- Last gear of a toy gearbox train. It passes motion from a flat gear to a large ring gear.
- Heights are from the top of a 6 mm thrust boss, which surrounds an upright 2 mm steel pin.
- Driving gear: 24 teeth, module 1, 24 mm away, teeth from −0.3 to 6.5. Under them is a flange whose top is at −0.3.
- Driven ring: 62 outer teeth, module 1, 43 mm away, teeth from −0.4 to 5.0. Above them a plain flange of 31.9 mm radius reaches 6.6.
- Over it, on the same axis, turns a second ring of 34.9 mm radius. Its underside is at 6.9.
- A cover boss stands over the pin at 9.9.
- Load: up to 0.33 N m, either way, when the clutch slips.
- Greased, indoors, partly in view.
- 50,000 a year.

The centres give 24 teeth of module 1. The ring's flange limits their height. It overlaps the path of the tooth tips, so the teeth stop at 4.7 mm, 0.3 mm below it. Above that I carry on with a plain disc of 10.75 mm radius, which passes the flange's edge with 0.3 mm. The disc ends at 6.5 mm, 0.4 mm below the second ring, which reaches over it.

The tooth force is 0.33 / 0.012 = 28 N. Thinned for backlash, a tooth is 1.54 mm thick at its root, 2.1 mm below its tip. On 4.7 mm of face, with the force at the tip, that is 6 × 28 × 2.1 / (4.7 × 1.54²), about 32 MPa. Acetal yields at about 65 MPa, so it takes a slip of the clutch with a factor of two, and it runs well on steel.

The gear is hollowed from below. This leaves a 2 mm rim behind the teeth and a 1.7 mm roof, so the moulding cools evenly and stays round. The hub's lower end rests on the boss. Its upper end reaches 9.6 mm, which leaves 0.3 mm of float under the cover and gives the 2.12 mm bore a long bearing.

The part in build123d (millimetres):

```python
"""Red deck gear."""

from functools import cache
from math import acos, cos, degrees, pi, radians, sin, tan
from build123d import *

CUT = Mode.SUBTRACT
O = (0, 0)
draft = 0.6
axle_run_d = 2.12
lead_in = 0.3
hub_d = 5.4
pressure_angle, addendum, dedendum = 20, 0.9, 1.2
coarse = 1
backlash = 0.22
thumb_z = 24
gear_z = 15.4
hub_top = 25


def polar(r, angle, at=O):
    return at[0] + r * cos(radians(angle)), at[1] + r * sin(radians(angle))


def figure(edges):
    face = Face(Wire(edges))
    return Sketch([face if face.normal_at().Z > 0 else -face])


def disc(d, at=O):
    return figure([Edge.make_circle(d / 2, Plane((*at, 0)))])


def involute(angle):
    return tan(angle) - angle


def teeth(z, m, inside=False, play=backlash, shift=0, stout=False):
    """An involute gear with a tooth on +X; inside: the room in a ring gear, which has a gap on +X; stout: the teeth widen to the root."""
    r, slant = m * z / 2, radians(pressure_angle)
    base = r * cos(slant)
    tip, root = (r + dedendum * m, r - 0.7 * m) if inside else (r + (addendum + shift) * m, r - (dedendum - shift) * m)
    thick = pi * m / 2 + 2 * shift * m * tan(slant) + (play if inside else -play)
    flank = lambda q: degrees(thick / (2 * r) + involute(slant) - involute(acos(min(base / q, 1))))
    half = lambda q: flank(q) * (base / q + 0.08 if stout and q < base else 1)
    start, edges = base if base > root + 0.15 else root, []
    for k in range(z):
        at = lambda q, s, k=k: polar(q, 360 * k / z + s * half(q))
        for s in (-1, 1):
            edges.append(Edge.make_three_point_arc(at(start, s), at((start + tip) / 2, s), at(tip, s)))
            if start > root:
                edges.append(Edge.make_line(at(root, s), at(start, s)))
        edges += [Edge.make_line(at(tip, -1), at(tip, 1)), Edge.make_line(at(root, 1), at(root, -1, k + 1))]
    return figure(edges)


def flat(shape, z0, z1, mode=Mode.ADD):
    """A low step or a row of gear teeth, without draft."""
    extrude([face.moved(Pos(0, 0, z0)) for face in shape.faces()], abs(z1 - z0), dir=(0, 0, 1 if z1 > z0 else -1), mode=mode)


def drafted(shape, z0, z1, slope=draft):
    neutral = Plane((0, 0, z0), z_dir=(0, 0, 1 if z1 > z0 else -1))
    blocks = [Solid.extrude(face.moved(Pos(0, 0, z0)), (0, 0, z1 - z0)) for face in shape.faces()]
    return [block.draft([f for f in block.faces() if abs(f.normal_at().Z) < 0.5], neutral, slope) for block in blocks]


def prism(shape, z0, z1, mode=Mode.ADD, slope=draft):
    """True to size at z0, and drafted toward z1."""
    add(drafted(shape, z0, z1, slope), mode=mode)


def pocket(shape, mouth, floor, slope=draft):
    prism(shape, mouth, floor, CUT, slope)


def taper(length):
    return 2 * abs(length) * tan(radians(draft))


def pegs(places, d, root, tip, mode=Mode.ADD):
    """Drafted round pegs or bosses, d across at the tip."""
    add([Solid.make_cone((d + taper(tip - root)) / 2, d / 2, abs(tip - root), Plane((*p, root), z_dir=(0, 0, 1 if tip > root else -1))) for p in places],
        mode=mode)


def holes(places, d, z0, z1):
    add([Solid.make_cylinder(d / 2, abs(z1 - z0), Plane((*p, min(z0, z1)))) for p in places], mode=CUT)


def funnels(places, d, mouth, way, size=lead_in):
    """A 45 degree lead-in at the mouth of holes that are d across."""
    add([Solid.make_cone(d / 2 + size, d / 2 - 0.1, size + 0.1, Plane((*p, mouth), z_dir=(0, 0, way))) for p in places], mode=CUT)


def free_hub(root, top):
    """The long bearing of a gear that turns on an upright pin."""
    if top > root:
        pegs([O], hub_d - 0.6, root, top)
    holes([O], axle_run_d, 0, top)
    funnels([O], axle_run_d, top, -1)


@cache
def make_red_deck_gear():
    with BuildPart() as part:
        flat(teeth(thumb_z, coarse), 0, 4.7)
        flat(disc(thumb_z - 2 * dedendum - 0.1), 4.7, 6.5)
        pocket(disc(17.6) - disc(6.4), 0, 4.8)
        free_hub(6.5, hub_top - gear_z)
    return part.part


result = make_red_deck_gear()
```
